Heights are from the slide's mounting face; x runs along the travel from the carriage's middle.
- Presses two toothed belt ends into a grooved saddle and carries the load plate above.
- Saddle neck: 21 x 22 with 3.5 corner radii, top at z = 71.5, four M5 threads at (±6, ±6.5), grease hole in the middle.
- Belt: 30 wide, back at z = 70.2, thickness varying by 0.15. It swells slightly with age. Teeth to be held start 12.5 mm from the middle, at 5 mm pitch.
- It moves in a 26 mm slot whose lips end at z = 73.
- Load plate: 80 x 80, top at z = 85, held by four M4 screws on a 26 mm square. Grease must pass from plate to neck.
- Moment at the neck 60 N m, thrust 270 N.
- 1,000 a year.

The moment must go from plate to neck through metal, with the belt squeezed only as a side effect. So a pocket in the underside seats the clamp on the neck's top, and the foot then reaches 0.2 mm into the belt's back. From 12 mm off the middle outward, only a 4 mm rib presses. Beside it the foot is relieved 0.4 mm, so a thick or swollen belt can't lift the clamp off its seat.

The foot is 24.5 wide, which leaves 0.75 mm to each lip. At 79 mm long it covers six teeth at each end. Above the lips the bar widens to a 35 mm square head, which holds the M4 threads, 5.9 mm deep.

The M5 heads sink 5.2 mm and leave 2.8 mm of metal on the neck. That thin seat and the short threads call for steel: C45, milled from flat bar, underside first, and blackened. A 3 mm hole in the middle passes the grease.

The part in OpenSCAD (millimetres):

```openscad
/* Belt clamp. Holds both belt ends down in the saddle's grooves, and carries the plate; the body's lips keep the outermost teeth in. */

$fn = 96;
eps = 0.01;

HOUSING_Z1 = 86;
AXIS_Z = HOUSING_Z1 / 2;
CLEARANCE_4 = 4.5;
CLEARANCE_5 = 5.5;
SMALL_LEAD_IN = 0.3;
PITCH = 5;
TEETH = 33;
LEAD = PITCH * TEETH;
PITCH_R = LEAD / (2 * PI);
PULLEY_R = PITCH_R - 0.57;
BELT_BACK = 1.5;
BELT_ROOT_Z = AXIS_Z + PULLEY_R;
BELT_TOP = BELT_ROOT_Z + BELT_BACK;
SLOT_W = 26;
PLATE_SCREWS = 26;
PLATE_SCREW_D = 4;
OIL_HOLE_D = 3;

CLAMP_L = 79;
CLAMP_W = SLOT_W - 1.5;
CLAMP_HEAD = 35;
CLAMP_HEAD_Z = 73.6;
CLAMP_Z1 = 79.5;
CLAMP_R = 6;
CLAMP_SQUEEZE = 0.2;  // a rib presses the belt's back, once the clamp seats on the neck
CLAMP_RIB_W = 4;
CLAMP_Z0 = BELT_TOP - CLAMP_SQUEEZE;

// room for the belt to swell beside the rib
RELIEF_FROM = 12;
RELIEF_L = 36;
RELIEF_W = 11;
RELIEF_R = 3.5;
RELIEF_DEPTH = 0.4;
RELIEFS = [for (end = [-1, 1], side = [-1, 1])
    [end * (RELIEF_FROM + RELIEF_L / 2), side * (CLAMP_RIB_W + RELIEF_W) / 2]];

NECK_L = 21;
NECK_W = 22;
NECK_R = 3.5;
NECK_Z1 = 71.5;
NECK_PLAY = 0.1;
NECK_SCREWS = [for (x = [-6, 6], y = [-6.5, 6.5]) [x, y]];
NECK_SINK_D = 9;
NECK_SEAT_Z = 74.3;


function square(side) = [for (s = [[1, 1], [-1, 1], [-1, -1], [1, -1]]) s * side / 2];

// A hole from z1 down to z0.
module pit(d, z0, z1) {
    translate([0, 0, z1])
        mirror([0, 0, 1])
            cylinder(d = d, h = z1 - z0);
}

module rounded_rectangle(length, width, r) {
    offset(r = r)
        square([length - 2 * r, width - 2 * r], center = true);
}

// The belt clamp from above: a bar that widens for the plate's screws.
module clamp_outline() {
    bar = CLAMP_W / 2;
    head = CLAMP_HEAD / 2;
    end = CLAMP_L / 2 + 2 * CLAMP_R;  // the rounded ends are cut off square
    right = [[end, bar], [2 * head - bar, bar], [head, head]];
    half = concat(right, [for (i = [2, 1, 0]) [-right[i].x, right[i].y]]);

    intersection() {
        offset(r = CLAMP_R) offset(delta = -CLAMP_R)
            offset(r = -CLAMP_R) offset(delta = CLAMP_R)
                polygon(concat(half, [for (p = half) -p]));
        square([CLAMP_L, 2 * CLAMP_HEAD], center = true);
    }
}

// The neck's outline, grown by this much all round.
module neck_outline(grow = 0) {
    rounded_rectangle(NECK_L + NECK_PLAY + 2 * grow, NECK_W + NECK_PLAY + 2 * grow, NECK_R + grow);
}

// The pocket for the neck, with a lead-in at its mouth.
module neck_pocket() {
    translate([0, 0, CLAMP_Z0])
        linear_extrude(NECK_Z1 - CLAMP_Z0)
            neck_outline();
    hull() {
        translate([0, 0, CLAMP_Z0 - eps])
            linear_extrude(eps)
                neck_outline(SMALL_LEAD_IN);
        translate([0, 0, CLAMP_Z0 + SMALL_LEAD_IN - eps])
            linear_extrude(eps)
                neck_outline();
    }
}


difference() {
    union() {
        translate([0, 0, CLAMP_HEAD_Z])
            linear_extrude(CLAMP_Z1 - CLAMP_HEAD_Z)
                clamp_outline();
        translate([-CLAMP_L / 2, -CLAMP_W / 2, CLAMP_Z0])
            cube([CLAMP_L, CLAMP_W, CLAMP_HEAD_Z - CLAMP_Z0 + 1]);
    }

    neck_pocket();

    for (p = RELIEFS)
        translate([p.x, p.y, CLAMP_Z0 - eps])
            linear_extrude(RELIEF_DEPTH + eps)
                rounded_rectangle(RELIEF_L, RELIEF_W, RELIEF_R);

    for (p = NECK_SCREWS)
        translate(p) {
            pit(CLEARANCE_5, CLAMP_Z0 - eps, CLAMP_Z1 + eps);
            pit(NECK_SINK_D, NECK_SEAT_Z, CLAMP_Z1 + eps);
        }

    for (p = square(PLATE_SCREWS))
        translate(p) {
            pit(PLATE_SCREW_D, CLAMP_HEAD_Z - eps, CLAMP_Z1 + eps);
            pit(CLEARANCE_4, CLAMP_Z0 - eps, CLAMP_HEAD_Z);  // the tap runs out free beside the foot
        }

    pit(OIL_HOLE_D, NECK_Z1 - eps, CLAMP_Z1 + eps);
}
```
